Please design the moving contact piece of a 100 A switch. Two work side by side at each break, 50 A each, at no more than 3.5 A/mm². We use 160,000 a year.

Use x from the pole's middle plane and z from the middle of the piece. Each piece joins two fixed contact tips, 4.5 mm in diameter, at x = 3 and z = ±8, and carries two such tips itself; its twin sits at x = −3.

A steel yoke presses on the back over z = ±4.5. Its legs, with inner faces at x = ±7.2, reach 2.35 mm past that pressing face. A steel keeper lies in front over the same height. When the switch is open, the spring must clamp the pieces between yoke and keeper. The carrier's cheeks stand at x = ±8.2.

The pieces travel through notched arc plates, whose notch edge runs from x 5.9, z 12.2 to x 8.5, z 7.1. In a fault the yoke presses with 89 N on the pair.

Current sets the section. A bar 5.8 × 2.5 mm has 14.5 mm², so 50 A gives 3.4 A/mm². At 5.8 wide, the twins on their 6 mm spacing keep 0.2 mm between them.

The thickness also has to exceed the 2.35 mm reach of the yoke's legs. At 2.5 mm, 0.15 is left, so the open switch clamps the copper and not the legs against the keeper.

At 21 mm long, the bar carries the whole of both tips. Shoulders on the outer edge straddle the yoke's leg with 0.1 mm on each side and run 0.15 mm from the carrier's cheek, so they locate the bar both ways without a hole or pin. From the shoulders the edge tapers towards the ends to clear the arc plates. Turned round, the same piece serves on the other side.

Half of 89 N bends it by 22 N × (8 − 2.25) mm; over 6.0 mm³ that is 21 MPa, low for copper. It is blanked flat from strip, tumbled and silver plated.

CAD program (build123d, mm):

```python
"""Bridge. Two lie side by side and share the current, which halves the force that a fault lifts them with.

Drawn about its own middle: x = 0 here is x = 3 in the brief, y runs along the brief's z, and z runs to the back from the face that carries the tips.
"""

from build123d import *

ADD = Mode.ADD
BAR_T = 2.5
BAR_W = 11.6
TIP_X = 3
BRIDGE_L = 21
IRON_L = 9
CHEEK_X = 8.2
CHEEK_HALF = 6.7


def outline(points, r=0, mode=ADD):
    with BuildSketch() as shape:
        area = sum(a[0] * b[1] - a[1] * b[0] for a, b in zip(points, points[1:] + points[:1]))
        Polygon(*(points if area > 0 else points[::-1]), align=None)
        if r:
            fillet(shape.vertices(), r)
    add(shape.sketch, mode=mode)


def and_below(points=None):
    """Completes an upper half: the points if given, else the sketch."""
    return points + [(u, -v) for u, v in points[::-1]] if points else mirror(about=Plane.XZ)


edge = BAR_W / 4
with BuildPart() as bridge:
    with BuildSketch():
        shoulder = CHEEK_X - 0.15 - TIP_X
        outline(and_below([(-edge, BRIDGE_L / 2), (edge - 0.3, BRIDGE_L / 2), (shoulder, CHEEK_HALF), (shoulder, IRON_L / 2 + 0.1), (edge, IRON_L / 2 + 0.1)]), 0.3)
    extrude(amount=BAR_T)

result = bridge.part
```
